A ball screw hangs from this plate, which closes the top of a lift's frame. Datum: screw axis, underside.

- Two bearings, 22 mm outside, 14 mm high together, start 2 mm up; only their outer rings may be touched. The screw's neck below is 11.6 mm.
- Bearing retainer above: M3 at x ±11, y ±8.5, tightened to 0.5 N m.
- Coupling housing: 40 mm pilot seated 14.5 mm up, M3 at 17 mm from the axis on x and y.
- Back plate below, centred at x 35: M4 at y −13, 0, 13; 3 mm dowels at y ±21.
- Rod, 6.35 mm, at x −27.5, ending 2.5 mm up, M3 thread.
- Ball nut screws below, at x ±7.25, y ±12.56, tightened from above with a 2.5 mm hex driver.
- Optional covers: M3 in both sides at x −27.5 and 34.5, 11.3 mm up.
- Thrust 540 N at most, either way.
- Plan at most 85 × 70 mm; 300 a year.

The bearings set the thickness: a 2 mm lip under a 14 mm pair makes 16 mm. The bore is only 12.5 mm deep from the housing's seat, so the upper ring stands 1.5 mm proud and the retainer can press on it.

The lip's 12.2 mm hole leaves 0.3 mm round the screw's neck and keeps dirt from the bearings. A relief 18 mm wide and 0.5 mm deep keeps the lip off the inner ring. The retainer's four screws press the rings on the lip with about 4 × 0.5 / (0.2 × 0.003) = 3300 N. With 540 N of thrust on top, the lip's root sees at most 3840 / (π × 22 × 2) = 28 MPa in shear. The rings bear about 1 mm inside the root, which adds 6 × 3840 × 1 / (π × 22 × 2²) = 83 MPa in bending, under a third of the 276 MPa at which 6061-T6 yields.

Four 4.2 mm holes let the driver down to the nut's screws. They leave 1.4 mm of wall to the bearing bore.

The plate is milled from 6061-T6 and anodised. Bearing bore, housing seat and dowel holes are cut in one set-up, because together they decide whether rail, screw and motor line up.

CAD program (build123d, mm):

```python
"""Top plate."""

import math
from build123d import *

PITCH = {1.6: 0.35, 2.5: 0.45, 3: 0.5, 4: 0.7}
CLEAR = {3: 3.4, 4: 4.5, 5: 5.5, 6: 6.6}
SINK = {3: (6, 3.3), 4: (8, 4.5), 5: (9.5, 5.2), 6: (11.5, 6.2)}
DRILL_POINT = 140
RUN_OUT = 3  # pitches of drilled hole under a blind thread
MOUTH = 0.3  # chamfer of tapped, dowel and rod holes and of the housing's seat
EDGE = 0.3  # broken edges
LEAD_IN = 0.5  # chamfer of the bearing bore
FRAME_FRONT, FRAME_BACK, FRAME_W, FRAME_R = -33.5, 40.5, 63.5, 3
TOP_T = 16
BACK_T = 11
BACK_X = FRAME_BACK - BACK_T
JOINT_X = BACK_X + BACK_T / 2
FRAME_SCREW_Y = (-13, 0, 13)
FRAME_M = 4
FRAME_GRIP = 5
DOWEL_Y = 21
DOWEL_PRESS = 2.98
COVER_X, COVER_EDGE, COVER_THREAD = (-27.5, 34.5), 4.7, 5  # M3 holes for optional side covers
DRIVER_HOLE = 4.2  # over each of the nut's screws, through top plate and retainer, for a straight 2.5 mm driver
ROD_X = -27.5
ROD_HOLE = 6.5
ROD_SEAT = 2.5
ROD_GRIP = 3.7
BEARING_OD = 22
RELIEF_D, RELIEF_DEEP = 18, 0.5  # lip and retainer bear on the outer rings only
LIP_T, LIP_D = 2, 12.2  # the lip closes round the screw's plain neck as a gap seal
SEAT_DEEP = 1.5  # recess that centres the housing
SEAT_Z = TOP_T - SEAT_DEEP
RETAINER_HOLES = [(x * 11, y * 8.5) for x in (-1, 1) for y in (-1, 1)]
SUPPORT_THREAD = 8.5
HOUSING_SEAT = 40
HOUSING_CIRCLE = 17
HOUSING_HOLES = [(x * HOUSING_CIRCLE, y * HOUSING_CIRCLE) for x, y in ((1, 0), (0, 1), (-1, 0), (0, -1))]
NUT_PCD, NUT_HOLE_ANGLE = 29, 30
NUT_HOLES = [(x * NUT_PCD / 2 * math.sin(math.radians(NUT_HOLE_ANGLE)), y * NUT_PCD / 2 * math.cos(math.radians(NUT_HOLE_ANGLE))) for x in (-1, 1) for y in (-1, 1)]


def tap_drill(d):
    return round(d - PITCH[d], 2)


def drill_depth(d, thread):
    """Full-diameter depth of the drilled hole for a blind thread."""
    return thread + RUN_OUT * PITCH[d]


def point_length(d):
    return d / 2 / math.tan(math.radians(DRILL_POINT / 2))


def turned(*profile):
    """A round body through (radius, z) corners."""
    with BuildPart() as body:
        with BuildSketch(Plane.XZ):
            with BuildLine():
                Polyline(*profile, close=True)
            make_face()
        revolve(axis=Axis.Z)
    return body.part


def tapped_hole(d, thread):
    """A blind thread from z = 0 down: countersunk mouth, thread, drilled run-out and point."""
    r, core, deep = d / 2, tap_drill(d) / 2, drill_depth(d, thread)
    return turned((0, 0), (r + MOUTH, 0), (r, -MOUTH), (r, -thread), (core, -thread), (core, -deep), (0, -deep - point_length(2 * core)))


def lead_in_hole(d, depth, lead=MOUTH):
    """A flat-bottomed or through hole from z = 0 down, with a chamfered mouth."""
    return turned((0, 0), (d / 2 + lead, 0), (d / 2, -lead), (d / 2, -depth), (0, -depth))


def facing(direction, *points):
    """Places on a face that looks along direction."""
    return [Plane(origin=point, z_dir=direction).location for point in points]


def frame_outline():
    with BuildSketch() as outline:
        with Locations(((FRAME_FRONT + FRAME_BACK) / 2, 0)):
            Rectangle(FRAME_BACK - FRAME_FRONT, FRAME_W)
        fillet(outline.vertices().group_by(Axis.X)[0], FRAME_R)
    return outline.sketch


def rim_edges(body, axis):
    """The outer edges of the two end faces along an axis."""
    faces = body.faces().sort_by(axis)
    return faces[0].outer_wire().edges() + faces[-1].outer_wire().edges()


with BuildPart() as plate:
    extrude(frame_outline(), TOP_T)
    chamfer(rim_edges(plate, Axis.Z), EDGE)
    with Locations((0, 0, TOP_T)):
        add(lead_in_hole(HOUSING_SEAT, SEAT_DEEP), mode=Mode.SUBTRACT)
        Hole(LIP_D / 2)
    with Locations((0, 0, SEAT_Z)):
        add(lead_in_hole(BEARING_OD, SEAT_Z - LIP_T, LEAD_IN), mode=Mode.SUBTRACT)
    with Locations((0, 0, LIP_T)):
        Hole(RELIEF_D / 2, RELIEF_DEEP)
    with Locations(*NUT_HOLES):
        Hole(DRIVER_HOLE / 2)
    with Locations(*[(x, y, SEAT_Z) for x, y in RETAINER_HOLES + HOUSING_HOLES]):
        add(tapped_hole(3, SUPPORT_THREAD), mode=Mode.SUBTRACT)
    with Locations(*[(JOINT_X, y, TOP_T) for y in FRAME_SCREW_Y]):
        CounterBoreHole(CLEAR[FRAME_M] / 2, SINK[FRAME_M][0] / 2, TOP_T - FRAME_GRIP)
    with Locations(*facing((0, 0, -1), *[(JOINT_X, s * DOWEL_Y, 0) for s in (-1, 1)])):
        add(lead_in_hole(DOWEL_PRESS, TOP_T), mode=Mode.SUBTRACT)
    with Locations(*facing((0, 0, -1), (ROD_X, 0, 0))):
        add(lead_in_hole(ROD_HOLE, ROD_SEAT), mode=Mode.SUBTRACT)
    with Locations((ROD_X, 0, TOP_T)):
        add(lead_in_hole(ROD_HOLE, TOP_T - ROD_SEAT - ROD_GRIP), mode=Mode.SUBTRACT)
        Hole(CLEAR[3] / 2)
    for s in (-1, 1):
        with Locations(*facing((0, s, 0), *[(x, s * FRAME_W / 2, TOP_T - COVER_EDGE) for x in COVER_X])):
            add(tapped_hole(3, COVER_THREAD), mode=Mode.SUBTRACT)

result = plate.part
```
